Spray mist must not creep under the rear edge of the drone's canopy into the electronics. That edge is the end of a 2 mm plastic wall. It runs straight across the craft for 347 mm and stands 2 mm above a flat aluminium plate, which is 344 mm wide there. The canopy comes down from above and is held by four screws that go level through its front and side walls. None of them presses this edge down, so the seal may push back only gently. The canopy comes off for service and must seal again afterwards. Its edge may land a millimetre or two forward or back. One per craft, 2,000 a year.

No screw pulls this edge down, so solid rubber would lift the canopy instead of sealing. Soft foam closes the gap with little force. I make it 3 mm thick, and the 2 mm gap squeezes it by a third, which also takes up some bow in the canopy.

The strip is 8 mm wide under a 2 mm edge, so the edge still lands on foam when the canopy sits a little forward or back.

The canopy's edge is 347 mm long. A strip that ended 1 mm short of the plate's sides, at 342 mm, would leave 2.5 mm at each end with no foam under it, and mist could creep in through the 2 mm gap there. So the strip is 349 mm long: each end reaches 2.5 mm past the plate and presses 1 mm into the canopy's wall, which turns down there beside the plate. With the canopy off these ends stand free, so the corners are rounded to 1 mm, which leaves less to catch and peel.

It is a flat shape, die-cut from sheet.

The model, in FreeCAD:

```python
"""Canopy gasket."""

import FreeCAD as App
import Part
from FreeCAD import Vector

WAIST = 172
FOAM = 3


def panel(x, y, length, width, height, radius):
    """A plate centred on (x, y), standing on z = 0, with rounded upright edges."""
    box = Part.makeBox(length, width, height, Vector(x - length / 2, y - width / 2, 0))
    upright = [e for e in box.Edges if e.BoundBox.ZLength > height / 2]
    return box.makeFillet(radius, upright)


result = panel(0, 0, 2 * WAIST + 5, 8, FOAM, 1)  # the ends pass the plate and press into the canopy's wall
Part.show(result)
```
